The head houses the linkage of a two-finger drill gripper; 1,500 a year. Heights count from its underside, sideways and depth from the gripper's axis. A spool 10 mm across rises from below to 11.8 mm and rocks two cranks, 4 mm thick, on 3 mm pins at 13 mm to each side and height 6.15; each pin carries up to 75 N. The cranks push two sliders, 9.94 mm deep, 11.94 mm high and 20 mm long, in line across the head from height 12; each moves out 3.4 mm, and the finger's moment loads its ends with about 115 N up and down. The head stands on a block with 4 mm dowels 9 mm and M3 threads 15 mm to each side, 8 mm in front. A part of the lift lies 11.5 mm in front and may not be touched. Nor may the fingers, which stand 21.5 mm to each side when shut and cross over the head at height 28.8. The underside also holds the air cylinder's gland in the block, through a steel plate 15.2 mm across, against up to 103 N. The cranks must be replaceable.

The sliders decide the head. They share one straight guide, 10 by 12 mm, broached right through, so both run on the same faces. It is hard anodised against wear, which leaves about 0.035 mm of play. At 42 mm wide, the head covers both sliders when shut.

Below the guide, a slot 4.2 mm wide holds the cranks. Nobody could reach them there, so the spool's room, 11 mm wide, is open to the front. Through this window each crank is held while its pin goes in, and then the spool slides onto both. Slot and window leave four corners of about 2 mm² each to hold the gland's plate. Its 103 N make 13 N/mm² there, which the aluminium bears easily, but neither opening has room to grow.

The pins enter from behind and are supported on both sides of the crank. An M4 set screw holds each one, and a 2 mm hole from the front lets a punch push it out, once the head is off the block. Until then its M3 screws and the lift stand in the way.

The front face is set back by 0.3 mm to clear the lift. The dowels fit only in the lowest 8 mm of their holes, so no long reamed bore is needed. The material is 6061-T6, milled from bar.

CAD program (OpenSCAD, mm):

```openscad
// Head.

$fn = 96;
eps = 0.01;

PITCH = [[3, 0.5], [4, 0.7], [5, 0.8]];  // ISO metric coarse
CLEAR = [[3, 3.4], [4, 4.5]];  // clearance holes
SCREW = 3;  // M3, holds the head on the block
EDGE = 0.3;
MOUTH = 0.2;  // countersink of tapped and reamed holes
DRILL_POINT = 118;
TIGHT = 0.02;  // a dowel's hole is this much under its size where it is pressed in, and over where it slips
REAM_RUN_OUT = 1;  // drilled beyond the reamer
SET_SCREW = 4;
NOTCH_W = 5.8;
BLOCK_W = 42;
BLOCK_D = 23;
SET_BACK = 0.3;  // the head stands clear of the lift, so that only the block seats on it
GRIP_STROKE = 4.2;
SPOOL_FOOT = 2;
HEAD_H = 28;
HEAD_ROW = -8;
HEAD_SCREW_X = 15;
HEAD_DOWEL_X = 9;
HEAD_DOWEL_D = 4;
HEAD_NOTCH_DEPTH = 1.8;
HEAD_DOWEL_FIT_L = 8;  // a dowel fits only at the foot of its hole
HEAD_DOWEL_ROOM_D = 4.2;
WAY_W = 10;
WAY_H = 12;
WAY_Z = 12;
CRANK_ROOM_L = 35.5;
CRANK_ROOM_W = 4.2;
CRANK_ROOM_H = 12.3;
// the spool's room is open to the front: the cranks are held through it, and the spool slides in
WINDOW_W = 11;
WINDOW_BACK = 4;
PIVOT_X = 13;
PIVOT_D = 3;
PIVOT_L = 12;
PIVOT_SCREW_L = 4;  // a set screw holds each pin in
PIVOT_TAP = 5.2;
PIVOT_NOSE = 0.2;  // the pin's chamfer sinks this far past the end of the reamed hole
KNOCK_OUT_D = 2;  // a punch pushes each pin out from the front
BALL_R = 2;
BALL_PLAY = 0.1;
FORK_W = 2 * BALL_R + BALL_PLAY;  // the spool's groove and the slider's notch
PIVOT_Z = SPOOL_FOOT + FORK_W / 2 + GRIP_STROKE / 2;  // above the head's underside
HEAD_SCREWS = [for (s = [-1, 1]) [s * HEAD_SCREW_X, HEAD_ROW]];
HEAD_DOWELS = [for (s = [-1, 1]) [s * HEAD_DOWEL_X, HEAD_ROW]];
PIVOTS = [for (s = [-1, 1]) [s * PIVOT_X, PIVOT_Z]];
PIVOT_DEPTH = PIVOT_SCREW_L + PIVOT_L - PIVOT_NOSE;
HEAD_FRONT = SET_BACK - BLOCK_D / 2;

function tap_drill(d) = d - lookup(d, PITCH);
function tap_drill_depth(d, depth) = depth + 2 * lookup(d, PITCH);
function ream_drill(d) = round(d) - 0.2;

module head_block() {
    depth = BLOCK_D / 2 - HEAD_FRONT;
    hull() {
        translate([-BLOCK_W / 2, HEAD_FRONT, 0])
            cube([BLOCK_W, depth, HEAD_H - EDGE]);
        translate([-BLOCK_W / 2 + EDGE, HEAD_FRONT + EDGE, 0])
            cube([BLOCK_W - 2 * EDGE, depth - 2 * EDGE, HEAD_H]);
    }
}

// The slider's way, chamfered at both mouths.
module way() {
    grow = 2 * (EDGE + eps);
    translate([-BLOCK_W / 2 - eps, -WAY_W / 2, WAY_Z])
        cube([BLOCK_W + 2 * eps, WAY_W, WAY_H]);
    for (m = [0, 1])
        mirror([m, 0, 0])
            translate([BLOCK_W / 2 - EDGE, 0, WAY_Z + WAY_H / 2])
                rotate([90, 0, 90])
                    linear_extrude(EDGE + eps, scale = [1 + grow / WAY_W, 1 + grow / WAY_H])
                        square([WAY_W, WAY_H], center = true);
}

// A slot between two centres, open and chamfered at the underside.
module room(centres, w) {
    hull()
        for (c = centres)
            translate([c.x, c.y, -eps])
                cylinder(d = w, h = CRANK_ROOM_H + eps);
    hull()
        for (c = centres)
            translate([c.x, c.y, -eps])
                cylinder(r1 = w / 2 + EDGE + eps, r2 = w / 2, h = EDGE + eps);
}

module crank_room() {
    x = (CRANK_ROOM_L - CRANK_ROOM_W) / 2;
    room([[-x, 0], [x, 0]], CRANK_ROOM_W);
}

// The spool's room, drawn on past the head's front.
module window() {
    room([[0, WINDOW_BACK], [0, WINDOW_BACK - BLOCK_D]], WINDOW_W);
}

// Holes go down from z = 0.
module hole(d, depth) {
    translate([0, 0, -depth])
        cylinder(d = d, h = depth + eps);
}

// A blind hole with the drill's point.
module drilled(d, depth) {
    point = d / 2 / tan(DRILL_POINT / 2);
    rotate_extrude()
        polygon([[0, -depth - point], [d / 2, -depth], [d / 2, eps], [0, eps]]);
}

module lead_in(d, size = EDGE) {
    translate([0, 0, -size])
        cylinder(r1 = d / 2, r2 = d / 2 + size + eps, h = size + eps);
}

module tapped(d, depth) {
    hole(d, depth);
    drilled(tap_drill(d), tap_drill_depth(d, depth));
    lead_in(d, MOUTH);
}

module reamed(d, depth) {
    hole(d, depth);
    drilled(ream_drill(d), depth + REAM_RUN_OUT);
    lead_in(d, MOUTH);
}

// Seat for a screw head, open toward the front.
module screw_notch() {
    translate([0, 0, -HEAD_NOTCH_DEPTH])
        hull()
            for (y = [0, -NOTCH_W])
                translate([0, y, 0])
                    cylinder(d = NOTCH_W, h = HEAD_NOTCH_DEPTH + eps);
}

difference() {
    head_block();
    way();
    crank_room();
    window();

    for (p = HEAD_SCREWS)
        translate([p.x, p.y, HEAD_H]) {
            screw_notch();
            hole(lookup(SCREW, CLEAR), HEAD_H + eps);
        }

    for (p = HEAD_DOWELS) {
        translate([p.x, p.y, 0])
            rotate([180, 0, 0]) {
                hole(HEAD_DOWEL_D + TIGHT, HEAD_H);
                lead_in(HEAD_DOWEL_D + TIGHT, MOUTH);
            }
        translate([p.x, p.y, HEAD_H])
            drilled(HEAD_DOWEL_ROOM_D, HEAD_H - HEAD_DOWEL_FIT_L);
    }

    for (p = PIVOTS)
        translate([p[0], BLOCK_D / 2, p[1]])
            rotate([-90, 0, 0]) {
                reamed(PIVOT_D + TIGHT, PIVOT_DEPTH);
                tapped(SET_SCREW, PIVOT_TAP);
                hole(KNOCK_OUT_D, BLOCK_D);
            }
}
```
